Two curtains of air shape the spray of a rotary paint atomizer: one blows straight forward, the other swirls. This nozzle ring makes both, from separate supplies of up to 4 bar and about 600 Nl/min each. Its rear end is zero.

Inside is the inner shroud: a 90 mm shoulder at zero, against which this part is screwed, an 85.3 mm land with an O-ring from 0 to 6 mm, a male M82 x 1 thread from 8 to 15 mm, then a nose that narrows from 62 to 50.5 mm at 41 mm and runs on past the front, with an O-ring round it at 52.7 mm. Straight air arrives round this nose.

Outside is a cover, bored 92 mm up to 12 mm, 82 mm at 28, 69 mm at 43 and 62.6 mm from 46.5 mm. It brings the swirling air and clamps this part on a cone, from 62.5 mm across at 50 mm to 58.8 mm at 53 mm.

The bell's edge, 65 mm across, spins 77 mm from zero. High voltage is near. Make 300 a year.

Unearthed metal would gather charge here, so the ring is acetal, turned and drilled.

Straight air at 4 bar pushes it forward with 3,730 mm² × 0.4 = 1.5 kN. The M82 x 1 thread takes that, so the cover's cone does not have to.

Each curtain has thirty 0.8 mm holes, 15 mm² in all, enough for 600 Nl/min at 4 bar. The straight ones lie at radius 26.3 in a 3 mm front wall, short enough to drill cleanly. The swirling ones leave at radius 28.2, slanted by 35° and set half a pitch over; about 1.1 mm of wall parts the two rows.

A groove with a 56 mm root, open to the cover, feeds the swirling holes. Ahead of it an O-ring groove seals against the cover's 62.6 mm bore. The outside follows the cover 0.7 to 1 mm inside it, and that gap is the swirling air's way forward.

The model, in CadQuery:

```python
"""Outer shroud. Heights count from a point 52 mm behind its rear end."""

from math import atan2, cos, degrees, dist, radians, sin, tan
import cadquery as cq

SLIP = 0.1
EDGE, LEAD = 0.3, 0.6
FINE_PITCH = 1
FINE_RELIEF_W = 2
THIN_GLAND = 0.8
THIN_GLAND_W = 1.4
COVER_NOSE_BORE = 62.6
SHROUD_FACE = 106
SHROUD_FACE_D = 58.6
LIP_D = 50.6
SHROUD_SEAT = [(29.4, 105), ((COVER_NOSE_BORE - SLIP) / 2, 102)]  # the cone on which the cover holds the shrouds down
SHROUD_OUTSIDE = [(45, 64), (40.2, 80), (37.2, 87), (33.7, 95)]
SHROUD_INSIDE = [(27, 92.5), (33, 90), (38.2, 79)]
SHROUD_SHOULDER = 52
SHROUD_LAND_D = 85.5
SHROUD_LAND_L = 6
SHROUD_THREAD, SHROUD_THREAD_END = 82, 67
SHROUD_FRONT_T = 3
SWIRL_ROOT_D = 56
SWIRL_WALL = 98.5
AIR_HOLES, AIR_HOLE_D, STRAIGHT_HOLES_R, SWIRL_HOLES_R, SWIRL_ANGLE, SWIRL_OUT = 30, 0.8, 26.3, 28.2, 35, 0.7


def polar(r, angle):
    return r * cos(radians(angle)), r * sin(radians(angle))


def contour(corners):
    """The corners with their chamfers worked out, as (r, z)."""
    points = []
    for before, (r, z, *chamfer), after in zip(corners[-1:] + corners, corners, corners[1:] + corners):
        if not chamfer:
            points.append((r, z))
            continue
        for other in (before, after):
            share = chamfer[0] / dist((r, z), other[:2])
            points.append((r + (other[0] - r) * share, z + (other[1] - z) * share))
    return points


def groove(r, root, start, end):
    return [(r, start), (root, start), (root, end), (r, end)]


def aimed(start, end, d, beyond=0, before=1.5):
    """A slanted hole from one point to another."""
    start, end = cq.Vector(*start), cq.Vector(*end)
    way = (end - start).normalized()
    return cq.Solid.makeCylinder(d / 2, (end - start).Length + before + beyond, start - way * before, way)


LAND_END = SHROUD_SHOULDER + SHROUD_LAND_L
NOSE_SEAL_Z = (SWIRL_WALL + SHROUD_SEAT[1][1]) / 2
NOSE_GLAND = groove(
    (COVER_NOSE_BORE - SLIP) / 2, COVER_NOSE_BORE / 2 - THIN_GLAND,
    NOSE_SEAL_Z - THIN_GLAND_W / 2, NOSE_SEAL_Z + THIN_GLAND_W / 2,
)
STRAIGHT_WALL = SHROUD_FACE - SHROUD_FRONT_T
SCREW_START, SCREW_END = LAND_END + FINE_RELIEF_W + 0.5, SHROUD_THREAD_END + 0.5
SHROUD_RELIEF_END = SCREW_END + FINE_RELIEF_W
OUTER_SHROUD_SECTION = [
    (SHROUD_LAND_D / 2, SHROUD_SHOULDER, LEAD), (SHROUD_OUTSIDE[0][0], SHROUD_SHOULDER, EDGE), *SHROUD_OUTSIDE, (SWIRL_ROOT_D / 2, SHROUD_OUTSIDE[-1][1]), (SWIRL_ROOT_D / 2, SWIRL_WALL),
    (SHROUD_SEAT[1][0], SWIRL_WALL), *NOSE_GLAND, *SHROUD_SEAT[::-1], (SHROUD_FACE_D / 2, SHROUD_FACE), (LIP_D / 2, SHROUD_FACE), (LIP_D / 2, STRAIGHT_WALL, EDGE),
    (SHROUD_INSIDE[0][0], STRAIGHT_WALL), *SHROUD_INSIDE, (SHROUD_THREAD / 2 - FINE_PITCH, SHROUD_RELIEF_END), (SHROUD_THREAD / 2 + 0.2, SHROUD_RELIEF_END),
    (SHROUD_THREAD / 2 + 0.2, SCREW_END), (SHROUD_THREAD / 2, SCREW_END), (SHROUD_THREAD / 2, SCREW_START, 0.2), (SHROUD_LAND_D / 2, SCREW_START),
]
SWIRL_TURN = degrees(atan2((SHROUD_FACE - SWIRL_WALL) * tan(radians(SWIRL_ANGLE)), SWIRL_HOLES_R))

straight_holes = (
    cq.Workplane("XY", origin=(0, 0, SHROUD_FACE))
    .polarArray(STRAIGHT_HOLES_R, 0, 360, AIR_HOLES)
    .circle(AIR_HOLE_D / 2)
    .extrude(-(SHROUD_FRONT_T + 0.3))
)
swirl_holes = cq.Compound.makeCompound([
    aimed((*polar(SWIRL_HOLES_R, a), SHROUD_FACE), (*polar(SWIRL_HOLES_R + SWIRL_OUT, a + SWIRL_TURN), SWIRL_WALL), AIR_HOLE_D, 0.5, 0.5)
    for a in (360 / AIR_HOLES * (k + 0.5) for k in range(AIR_HOLES))
])

shroud = (
    cq.Workplane("XZ")
    .polyline(contour(OUTER_SHROUD_SECTION))
    .close()
    .revolve(360, (0, 0, 0), (0, 1, 0))
    .cut(straight_holes)
    .cut(swirl_holes)
)

result = shroud
```
